A vented sheet cover of about 5 kg closes the back of a furnace door and has to come off for service with a hex key. At each end of the door, the cover's 2 mm end plate butts against the door's 2 mm end plate, with their inner faces level. Four small pieces, which stay on the cover, must bridge this joint from inside. Each takes one M4 screw, which passes through a 5.5 mm hole in the door's plate, 14 mm from the joint. With a toothed washer under its head, the screw also earths the cover, behind which lie 230 V heater terminals. A folded flange inside the door begins 12 mm to one side of the screw's axis. The cover's end plate reaches 43.5 mm beyond the joint. The yearly need is 240.

The tab is a flat lap plate, 44 x 18 x 3 mm, laser cut from S235 so that it welds to the cover and is coated with it. The thread is plugged during coating, so that the screw meets bare steel and earths the cover.

Three millimetres give the M4 thread four turns, against fewer than three in the 2 mm sheet. One screw carries only about 12 N of the cover's weight, so the thread is sized for repeated service.

The tapped hole is 8 mm from one end. From there the tab runs 14 mm to the joint and another 22 mm under the cover's plate, which leaves room for weld on three sides. At 18 mm wide it passes the door's flange with 3 mm to spare. The corners have a 2 mm radius.

The part in FreeCAD (millimetres):

```python
"""Door cover tab. Origin at its screw"""

import FreeCAD as App
import Part
from FreeCAD import Vector

TAB_T = 3


def slab(w, h, z0, z1, r, at=(0, 0)):
    """Rectangle with corners of radius r, from z0 to z1."""
    x, y = at
    box = Part.makeBox(w, h, z1 - z0, Vector(x - w / 2, y - h / 2, z0))
    corners = [e for e in box.Edges
               if abs(e.Vertexes[0].Z - e.Vertexes[1].Z) > (z1 - z0) / 2]
    return box.makeFillet(r, corners)


def disc(d, z0, z1, at=(0, 0)):
    return Part.makeCylinder(d / 2, z1 - z0, Vector(at[0], at[1], z0))


tab = slab(44, 18, -TAB_T, 0, 2, (14, 0))
result = tab.cut(disc(4, -TAB_T, 0))

Part.show(result)
```
